A robot's floor track has two long beams with an open space between them. This part closes that space over half the track's length.

- The beams' inner faces are 1,080 mm apart.
- It rests on three level cross members, square tubes 100 mm wide with corner radii of 16 mm. Measured from one end of the part, their centres are at 50, 2,230 and 4,410 mm. The last is shared with the next part, half each.
- A gear rack runs along one beam. Its toothed face stands 15 mm inside that beam's inner face, and chips that drop from it must fall through to the floor.
- It carries sawdust and its own weight. Nobody walks on it.
- Indoors, with dry wood dust.
- 20 a year.

With only dust to carry, this can be plain sheet: 3 mm mild steel, laser-cut to 4,410 x 1,038 mm, welded to the cross members and painted.

It stops 30 mm short of the beam with the rack. The teeth stand over the middle of that gap, so chips drop past the edge and don't pile up under the pinion. At the other beam the gap is 12 mm.

The free span between the flats of the cross members is 2,112 mm, over which a loose sheet would sag badly. Welded at all three, it hangs in tension instead. Its 0.24 N/mm then makes it sag by an estimated 7 mm, so it needs no ribs or folds. That holds only if the sheet is level when it is welded: welded as it lies, it would keep a sag of about 50 mm. So magnets on bars across the beams must hold it level in the middle of each span until all its welds are done. The length ends on the middle of the shared cross member, which leaves 34 mm of flat for each sheet's weld.

CAD program (build123d, mm):

```python
"""Deck."""

from build123d import *

HERE = Location()
SECTION = 4410
BEAM, BEAM_Y = (220, 220, 10, 20), 650
BEAM_INSIDE = BEAM_Y - BEAM[0] / 2
SHEET = 3


def outline(points):
    """A flat face through corners (x, y) or (x, y, radius)."""
    face = Face(Wire.make_polygon([p[:2] for p in points]))
    for x, y, r in (p for p in points if len(p) > 2):
        face = face.fillet_2d(r, [face.vertices().sort_by_distance((x, y, 0))[0]])
    return face if face.normal_at().Z > 0 else -face


def oblong(x0, x1, y0, y1, r=0):
    return outline([(x, y, r)[:3 if r else 2] for x, y in ((x0, y0), (x1, y0), (x1, y1), (x0, y1))])


def each(solid, at, mode):
    add([solid.moved(place) for place in (at if isinstance(at, list) else [at])], mode=mode)


def pad(face, z0, z1, at=HERE, mode=Mode.ADD):
    """Extrudes a flat face from z0 to z1, at one place or several."""
    each(Solid.extrude(face.moved(Pos(0, 0, z0)), (0, 0, z1 - z0)), at, mode)


with BuildPart() as deck:
    pad(oblong(0, SECTION, 12 - BEAM_INSIDE, BEAM_INSIDE - 30), 0, SHEET)

result = deck.part
```
